A guided vehicle carries its load on a lift-off hatch of thin sheet. Four crosswise ribs under the sheet bring the load to the deck at both sides.

Datum: the hatch's centreline for widths, the underside of its sheet for depths.
- The deck's top face lies 10 mm down. Its opening is 464 mm wide, and brackets support the deck right at the edges.
- The hatch's folded rim has its inner faces at ±253 mm. The rim must not carry load.
- The ribs also keep the hatch in place across the opening, to within about 3 mm.
- Two lengthwise strips, 4 mm thick and 24 mm deep, cross at ±80 mm, flush with the sheet. Each is notched 12.3 mm deep from below at every rib.
- Cables run 45 mm down.
- Each rib takes 500 N, spread over its length, and stays fixed to the sheet.

Yearly need: 240.

Each rib is a small beam on two edges, so a flat strip of 4 mm S235 on edge suits it. It is laser cut, because the profile costs no extra work that way.

The rib is 30 mm deep in the opening and 500 mm long overall. Its ends are cut back to 10 mm depth and lie on the deck, with 18 mm of bearing at each side. They stop 3 mm short of the rim. Shoulders at ±230 mm drop into the opening with 2 mm of play each side and keep the hatch from sliding. The corners below them slope inward, which guides the hatch in.

Two notches from the top, 4.6 mm wide and 12.3 mm deep, let the lengthwise strips cross flush. They are the weak point: 17.7 mm of depth is left. With 26 N m there, the bare rib sees about 125 MPa, against 48 MPa in the middle. Steel at 235 MPa yield allows that without counting the sheet's help.

The model, in build123d:

```python
"""Hatch rib. Its ends bear on the deck over the gussets, and its shoulders locate the hatch across the opening."""

from build123d import *

SHEET = 2
OPENING_W = 464
HATCH_W = 510
HATCH_H = 12
RIB_T = 4
RIB_H = 30
STRINGER_Y = 80
LAP = (4.6, 12.3)
HATCH_PLAY = 2
CUT = Mode.SUBTRACT

tip, shoulder, step = HATCH_W / 2 - 2 * SHEET - 1, OPENING_W / 2 - HATCH_PLAY, SHEET - HATCH_H
with BuildPart() as rib:
    with BuildSketch(Plane.YZ):
        half = [(shoulder - 12, -RIB_H), (shoulder, step - 6), (shoulder, step), (tip, step), (tip, 0)]
        Polygon(*half, *[(-y, z) for y, z in half[::-1]], align=None)
        with GridLocations(2 * STRINGER_Y, 0, 2, 1):
            Rectangle(*LAP, align=(Align.CENTER, Align.MAX), mode=CUT)
    extrude(amount=RIB_T / 2, both=True)

result = rib.part
```
